On the front of each shoulder of an animatronic bust, a flat link is screwed to the moving shoulder. We want a bright, round joint there that people can see, and it has to do the clamping as well.

The link is 6 mm thick with a 4.5 mm hole. Behind it lies a brass M4 insert, 6 mm long, set in nylon. The screw is an M4 × 14 cap screw, put in from the front, and its 7 mm head must not stand out. The piece may be up to 28 mm across and 12 mm high, as the shoulder's guard curves round it 14.5 mm from the screw's axis. It moves with the link, so it carries only the screw's clamping force. Six a year, indoors, touched by hands.

The screw's length sets the floor. Of its 14 mm, 6 pass the link and about 5 should hold in the insert, which leaves 3 mm under the head. A thicker floor would take thread away from the insert; a much thinner one would bring the screw's tip to the insert's end.

The rest is a simple turned piece of stainless 303, polished, which stays bright under fingers without plating. It is 25 mm across and 10 mm high. A 10 mm cup takes the 7 mm head with room for the driver, and the 4 mm high head ends 3 mm below the front face.

The front edge is bevelled 2.5 × 3 mm, so there is no sharp rim at the shoulder. Two blind holes, 2.5 mm across and 3 mm deep, are drilled in the face.

The part in build123d (millimetres):

```python
"""Knuckle."""

import math
from collections import namedtuple
from build123d import *

SINK_D = 11.4
HOOK_SINK = 8
LEAD_IN = 0.3  # the chamfer at a reamed hole
KNUCKLE_D = 25
KNUCKLE_H = 10
KNUCKLE_FLOOR = 3
KNUCKLE_CUP = 10
Z = Vector(0, 0, 1)
PITCH = {2: 0.4, 3: 0.5, 4: 0.7, 5: 0.8, 6: 1.0}  # ISO metric coarse
CLEAR = {2.2: 2.5, 2.5: 2.8, 2.9: 3.2, 3: 3.4, 4: 4.5, 5: 5.5, 6: 6.6}
CUT = Mode.SUBTRACT
Bore = namedtuple("Bore", "at along d depth kind through", defaults=("drill", False))  # kind: drill, sink, eye, tap, ream, or lead for a second lead-in


def sin(angle):
    return math.sin(math.radians(angle))


def cos(angle):
    return math.cos(math.radians(angle))


def aim(at, z, x=None):
    """A place at a point, with its z axis and, if it matters, its x axis."""
    return Plane(origin=at, x_dir=x, z_dir=z).location


def circle_of(diameter, count, start=0):
    return [(diameter / 2 * cos(start + k * 360 / count), diameter / 2 * sin(start + k * 360 / count)) for k in range(count)]


def outline(points, radius=0):
    """A sketch through corner points and smooth curves, with its corners rounded; a third number is that corner's own radius."""
    runs = [p if isinstance(p, list) else [p[:2]] for p in points]
    with BuildSketch() as sketch:
        with BuildLine():
            for this, following in zip(runs, runs[1:] + runs[:1]):
                if len(this) > 1:
                    closed = this[0] == this[-1]
                    Spline(*this[:len(this) - closed], periodic=closed)
                if math.dist(this[-1], following[0]) > 1e-6:
                    Line(this[-1], following[0])
        make_face()
        for corner in (p for p in points if isinstance(p, tuple) and (radius or len(p) > 2)):
            fillet(sketch.vertices().sort_by_distance((*corner[:2], 0))[0], corner[2] if len(corner) > 2 else radius)
    return sketch.sketch


def rounds(points, along, d, length, mode=Mode.ADD):
    """Bosses or holes that start at the points."""
    with Locations(*[aim(p, along) for p in points]):
        Cylinder(d / 2, length, align=(Align.CENTER, Align.CENTER, Align.MIN), mode=mode)


def countersink(hole):
    """The diameter of a hole's countersink or lead-in."""
    return {"sink": SINK_D, "eye": HOOK_SINK, **dict.fromkeys(("ream", "lead"), round(hole.d + 2 * LEAD_IN, 1))}.get(hole.kind, 0)


def bore(table):
    """Drilled, countersunk, reamed and tapped holes; a blind thread is drilled three pitches deeper."""
    for hole in table:
        rounds([hole.at], hole.along, hole.d, hole.depth, CUT)
        if r := countersink(hole) / 2:
            with Locations(aim(hole.at, hole.along)):
                Cone(r, 0, r, align=(Align.CENTER, Align.CENTER, Align.MIN), mode=CUT)
        if not hole.through:
            core, depth = (hole.d - PITCH[hole.d], hole.depth + 3 * PITCH[hole.d]) if hole.kind == "tap" else (hole.d, hole.depth)
            rounds([hole.at], hole.along, core, depth, CUT)
            with Locations(aim(Vector(hole.at) + hole.along * depth, hole.along)):
                Cone(core / 2, 0, 0.3 * core, align=(Align.CENTER, Align.CENTER, Align.MIN), mode=CUT)


def turned(profile):
    """Revolves a profile of (radius, z) about z."""
    revolve(Plane.XZ * outline(profile), Axis.Z)


def knuckle_profile():
    r = KNUCKLE_D / 2
    return [(CLEAR[4] / 2, 0), (r, 0), (r, KNUCKLE_H - 3), (r - 2.5, KNUCKLE_H), (KNUCKLE_CUP / 2, KNUCKLE_H), (KNUCKLE_CUP / 2, KNUCKLE_FLOOR), (CLEAR[4] / 2, KNUCKLE_FLOOR)]


KNUCKLE_HOLES = [Bore((*p, KNUCKLE_H), -Z, 2.5, 3) for p in circle_of(15, 2, 110)]

with BuildPart() as knuckle:
    turned(knuckle_profile())
    bore(KNUCKLE_HOLES)

result = knuckle.part
```
